Nitrogen is blown into a closed acrylic cabinet, and the moist air has to leave low down without room air returning. This is the body of the valve that does it. The datum is the centre of its hole in the wall.

- The hole is 8 mm in a 6 mm upright wall, and the body sits outside.
- The closing element is a polypropylene ball, 6 mm and 0.102 g, moved by gas and its own weight.
- Opens between 55 and 80 Pa and passes 3.7 l/min.
- A plug, 7.9 in diameter and 5 long, closes the top and limits the ball's lift.
- Room: 16 towards the cabinet's front, 21 down to the bench.
- Dry gas, 15 to 35 °C; 300 are needed a year.

The ball weighs 1.0 mN. On a 90 degree cone it touches along a 4.24 mm circle, so it lifts at 1.0 mN / 14.1 mm² = 71 Pa. The throat below is 4 mm, just inside that circle.

Above the seat the ball runs in a 6.4 mm bore. If the gas had to pass the 0.2 mm gap around it, it would reach 16 m/s and need about 145 Pa. Instead the ball rises like a piston and uncovers a 4.8 mm vent in the back face. A 3 mm breather higher up keeps the space above the ball at room pressure.

ABS cements to acrylic and cuts cleanly, and at 300 a year milling and drilling avoid a mould. The body is 11 x 11 x 38 mm, with a 7.8 mm spigot through the wall. Its top is bored to 8 mm for the plug, which leaves 1.5 mm of wall.

CAD program (build123d, mm):

```python
"""Relief body. The origin lies on the hole's axis, 5.5 outside the wall's outer face; x points away from the wall, y to the cabinet's back, z up."""

from build123d import *

WALL = 6
RELIEF_W = 11
RELIEF_TOP = 32
RELIEF_BOTTOM = -6
SPIGOT_D, PORT_D, THROAT_D, SEAT_D, SEAT_Z, CAGE_D, VENT_Z = 7.8, 4.8, 4, 5.6, 16, 6.4, 19.5
BREATHER_D, BREATHER_Z = 3, 25  # it keeps the cage above the ball at the room's pressure
RELIEF_VENTS = [(PORT_D, VENT_Z), (BREATHER_D, BREATHER_Z)]
CAP_HOLE = 8
CAP_L = 5
DOWN = (Align.CENTER, Align.CENTER, Align.MAX)
CUT = Mode.SUBTRACT


def rod(d, start, end, plane=Plane.XY):
    """A cylinder along a plane's normal."""
    return Solid.make_cylinder(d / 2, end - start, plane.offset(start))


with BuildPart() as p:
    with BuildSketch(Plane.YZ), Locations((0, RELIEF_BOTTOM)):
        RectangleRounded(RELIEF_W, RELIEF_TOP - RELIEF_BOTTOM, 1, align=(Align.CENTER, Align.MIN))
    extrude(amount=RELIEF_W / 2, both=True)
    add(rod(SPIGOT_D, -RELIEF_W / 2 - WALL, 0, Plane.YZ))
    add(rod(PORT_D, -RELIEF_W / 2 - WALL, PORT_D / 2, Plane.YZ), mode=CUT)
    add([rod(THROAT_D, 0, SEAT_Z), rod(CAGE_D, SEAT_Z, RELIEF_TOP), rod(CAP_HOLE, RELIEF_TOP - CAP_L, RELIEF_TOP)], mode=CUT)
    with Locations((0, 0, SEAT_Z)):
        Cone(0, SEAT_D / 2, SEAT_D / 2, align=DOWN, mode=CUT)
    add([rod(d, 0, RELIEF_W, Plane((0, 0, z), z_dir=(0, 1, 0))) for d, z in RELIEF_VENTS], mode=CUT)

result = p.part
```
